One small rotating part has two jobs under the main bearing of our vacuum pump: it clamps the bearing's inner ring to the shaft, and it feeds the bearing with oil. It spins at 49,200 rpm about an upright axis, in vacuum.

Distances go down from the bearing's underside. The inner ring has an 8 mm bore and is 12.5 mm outside. The shaft's M6 × 1 thread runs from 1.5 to 9 mm.

Oil comes from a felt wick at 11.5 to 13.5 mm. Its two soft tongues point at the axis from opposite sides, with tips 7.4 mm apart, and must wipe lightly on your part. From there the oil has to climb to the bearing without a pump.

A fixed plate with a 15 mm bore surrounds the part from 1.2 to 8 mm and is fitted after it. The floor of the oil cup is at 21.5 mm. The part is tightened from below while a key holds the shaft. Yearly need: 1,500.

Rotation itself can lift the oil if the surface widens upward. The nut is therefore a cone, 8 mm across at the bottom and 12 at the bearing, over 14 mm of height. At the wick the oil feels 0.0042 × 5,152² × sin 8.1° = about 15,700 m/s² along the slope, far more than gravity.

Where the tongues touch, the cone is 8.1 to 8.7 mm across, so each is pressed aside by about half a millimetre and keeps contact. The 12 mm end stays within the ring's 12.5 mm, hands the oil over there and clears the plate by more than 1.5 mm.

The M6 × 1 thread is blind and 10.5 mm deep. The shaft reaches in only 9 mm, so the nut's face clamps the ring before the shaft bottoms. At the end of the thread the wall is still 1.5 mm.

Below the cone, a 4 mm length with two flats 7 mm apart takes the spanner. The nut is turned from stainless 304L, cone and thread on one axis for balance.

CAD program (build123d, mm):

```python
"""Oil nut."""

import math
from build123d import *

SHOULDER_D = 12
CONE_L, CONE_TIP_D, NUT_FLATS, NUT_FLAT_L, NUT_DEPTH = 14, 8, 7, 4, 10.5


def section(*points):
    """Half the section of a round piece: (r, z), (r, z, chamfer) or (r, z, -fillet)."""
    with BuildSketch() as half:
        Polygon(*[p[:2] for p in points], align=None)
        for r, z, size in (p for p in points if len(p) > 2):
            (chamfer if size > 0 else fillet)(half.vertices().sort_by_distance((r, z, 0))[0], abs(size))
    return Plane.XZ * half.face()


def drilled(d, depth, thread=None, thread_depth=0, tip=140):
    """A hole down from z = 0 that ends in the drill's point, and its thread."""
    mouth = [(thread / 2, -thread_depth), (thread / 2, 0)] if thread else []
    return revolve(section((0, 0), (0, -depth - d / 2 * math.tan(math.radians(90 - tip / 2))), (d / 2, -depth), (d / 2, -thread_depth), *mouth), Axis.Z, mode=Mode.PRIVATE)


foot = -CONE_L - NUT_FLAT_L
with BuildPart() as nut:
    revolve(section((0, foot), (CONE_TIP_D / 2, foot, 0.3), (CONE_TIP_D / 2, -CONE_L), (SHOULDER_D / 2, 0), (0, 0)), Axis.Z)
    add(drilled(5, NUT_DEPTH + 2.5, 6, NUT_DEPTH), mode=Mode.SUBTRACT)
    with Locations((0, 0, foot)), PolarLocations(NUT_FLATS / 2, 2):
        Box(2, CONE_TIP_D, NUT_FLAT_L, align=(Align.MIN, Align.CENTER, Align.MIN), mode=Mode.SUBTRACT)

result = nut.part
```
